We need the long wall on the radiator side of a transformer's upper tank. Sixty a year.

Datum: the middle of its lower edge, which stands on a flange; x runs right, z up. End walls close the tank with their outer faces at x = ±2070. They are 8 mm plate, and the left one has its first rib 602 mm from this wall. The roof's underside is at z = 2019 on the left and steps up at x = −1180 to z = 2499. The roof's bends need radii of 60 mm in the lower corner and 40 mm in the upper.

Seven upright channels, 200 mm wide, stiffen the outside from x = −1580 at 540 mm pitch. The last five carry oil to the radiators and need 80 mm passages at z = 339 and 2439. A 42 mm sampling socket enters at x = 1930, z = 184.

The wall must bear full vacuum, 0.101 MPa, and is also the inner flange of each channel. Hot oil inside, −25 to +40 °C outside.

With channels outside, the plate only has to span from one to the next. The widest bay is at the left corner: 390 mm from the wall's edge to the first channel. Taken as a strip clamped at both sides, 8 mm plate would see 0.101 × 390² / 12 / 10.7 = 120 MPa. But the end wall's first bay is 602 mm wide and turns the corner with it. The moment there is 0.101 × (390³ + 602³) / 12 / (390 + 602) = 2350 N·mm per mm, and the stress 2350 / 10.7, about 220 MPa. The plate also stretches and shortens as a flange of the channels, and that stress comes on top. I use S355 to have room for both.

The outline is one piece, 4140 mm long and 2499 mm high, with the roof's step cut into it. Radii of 60 and 40 mm follow the roof's bends, so the weld there has an even gap.

Ten 80 mm holes pass the radiator oil. The upper ones end 20 mm under the roof, where the oil is hottest. One 42.3 mm hole takes the sampling socket.

The wall is cut flat, holes included, and needs no bending.

The part in FreeCAD (millimetres):

```python
"""Front wall, laid flat: x is the brief's x, y is the brief's z, and z points out of the tank from the wall's inner face."""

import math

import FreeCAD as App
import Part
from FreeCAD import Vector

RIM_Z = 515
RIM_T = 20
STOP_T = 6
TANK_X = 2070
WALL = 8
BELL_Z = RIM_Z + 2 * RIM_T + STOP_T
STEP_X, LOW_Z, HIGH_Z = -1180, 2580, 3060  # inner faces of the stepped roof
ROOF_T = 20
ROOF_BEND = 40
BAY = 540
RIB_XS = [-1580 + BAY * k for k in range(7)]
SAMPLER_X, SAMPLER_Z = 1930, 745
OIL_PORT = 80
SLIP = 0.3  # a hole is this much over the pipe or boss that is welded into it
HEADER_ZS = (900, 3000)
RADIATOR_XS = RIB_XS[2:]
NOZZLE_D = 42


def plate(wire, t, *holes):
    """A flat piece on z = 0; each of holes is (diameter, places)."""
    part = Part.Face(wire).extrude(Vector(0, 0, t))
    bores = [Part.makeCylinder(d / 2, t + 2, Vector(x, y, -1)) for d, places in holes for x, y in places]
    return part.cut(bores)


def side_wall(*holes):
    low, high = LOW_Z - BELL_Z, HIGH_Z - BELL_Z
    inner, outer = ROOF_BEND, ROOF_BEND + ROOF_T
    mid = 1 - math.sqrt(0.5)  # from the corner to the middle of a bend, per radius, in x and in y
    edges = Part.makePolygon([
        Vector(STEP_X - outer, low, 0),
        Vector(-TANK_X, low, 0),
        Vector(-TANK_X, 0, 0),
        Vector(TANK_X, 0, 0),
        Vector(TANK_X, high, 0),
        Vector(STEP_X + inner, high, 0),
    ]).Edges
    edges += [
        Part.Arc(
            Vector(STEP_X + inner, high, 0),
            Vector(STEP_X + inner * mid, high - inner * mid, 0),
            Vector(STEP_X, high - inner, 0),
        ).toShape(),
        Part.LineSegment(Vector(STEP_X, high - inner, 0), Vector(STEP_X, low + outer, 0)).toShape(),
        Part.Arc(
            Vector(STEP_X, low + outer, 0),
            Vector(STEP_X - outer * mid, low + outer * mid, 0),
            Vector(STEP_X - outer, low, 0),
        ).toShape(),
    ]
    return plate(Part.Wire(edges), WALL, *holes)


result = side_wall(
    (OIL_PORT, [(x, z - BELL_Z) for x in RADIATOR_XS for z in HEADER_ZS]),
    (NOZZLE_D + SLIP, [(SAMPLER_X, SAMPLER_Z - BELL_Z)]),
)
Part.show(result)
```
